- The rear panel of a robot's base, where all its cables and air plug in.
- Base: a 272 × 116 window in a flat face 350 wide. M5 threads at x = −140, −20 and 140, y = ±68 from the window's middle.
- Power socket: cut-out 112 × 35, flange 140 × 43, M4 screws on 130 × 32.
- Encoder socket: cut-out 52 × 35, flange 80 × 43, M4 on 70 × 32.
- A signal socket and an air coupling, thread M20 with 25 hexagons.
- Circuit board, 120 × 96, on four standoffs at 110 × 86, 16 behind the panel. Its two AA cells are changed from outside, through a lid 100 × 74 with M4 screws on 86 × 60.
- Plugs are latched and yanked by hand. IP54. 1,500 a year.

Everything mounts on one flat panel, so sockets and board can be fitted on the bench and the panel closed last. Laser-cut S235 takes any pattern of openings in one pass; afterwards only the M4 holes are tapped.

At 304 × 158 it laps the window by 16 at the sides and 21 above and below, enough for screws and a seal. 4 thick gives an M4 thread more than five turns, so the sockets and the battery lid need no nuts, and the panel doesn't flex when a plug is levered home.

The board and its battery opening, 72 × 58, take one half. The two sockets sit one above the other beside them, with 31 of steel between their cut-outs. The signal socket and air coupling, in 20.5 holes, fill the space beside the shorter one. Four 4.2 holes take the board's press-in standoffs.

CAD program (CadQuery, mm):

```python
"""Connector plate, about the middle of the base's window. On the robot y points down, and the outer face is z = 4."""

import cadquery as cq

CLEARANCE = {3: 3.4, 4: 4.5, 5: 5.5, 6: 6.6, 8: 9, 10: 11, 12: 13.5, 16: 17.5, 20: 22}


def corners(x, y):
    return [(x, y), (-x, y), (-x, -y), (x, -y)]


PANEL_SCREWS = [(x, y) for x in (-140, -20, 140) for y in (-68, 68)]
WINDOW_R = 2
INLETS = [((62, 33), corners(65, 16), (112, 35)), ((32, -33), corners(35, 16), (52, 35))]  # at, screws, window
PANEL_T = 4
BOARD_Y, PANEL_BULKHEADS, BULKHEAD_HOLE = -70, [(90, -38), (119, -16)], 20.5
BOARD_SCREWS = corners(55, 43)
HATCH, HATCH_SCREWS = (72, 58), corners(43, 30)

holes = [
    (PANEL_SCREWS, CLEARANCE[5]),
    ([(BOARD_Y + x, y) for x, y in BOARD_SCREWS], 4.2),
    (PANEL_BULKHEADS, BULKHEAD_HOLE),
    *(([(at[0] + x, at[1] + y) for x, y in screws], 4) for at, screws, _ in INLETS),
    ([(BOARD_Y + x, y) for x, y in HATCH_SCREWS], 4),
]
windows = [*((*at, *window) for at, _, window in INLETS), (BOARD_Y, 0, *HATCH)]

plate = (
    cq.Workplane("XY")
    .box(2 * 152, 2 * 79, PANEL_T, centered=(True, True, False))
    .edges("|Z")
    .fillet(10)
)

for x, y, w, h in windows:
    window = (
        cq.Workplane("XY")
        .box(w, h, PANEL_T, centered=(True, True, False))
        .edges("|Z")
        .fillet(WINDOW_R)
        .translate((x, y, 0))
    )
    plate = plate.cut(window)

for points, d in holes:
    plate = plate.faces(">Z").workplane(origin=(0, 0, PANEL_T)).pushPoints(points).hole(d)

result = plate
```
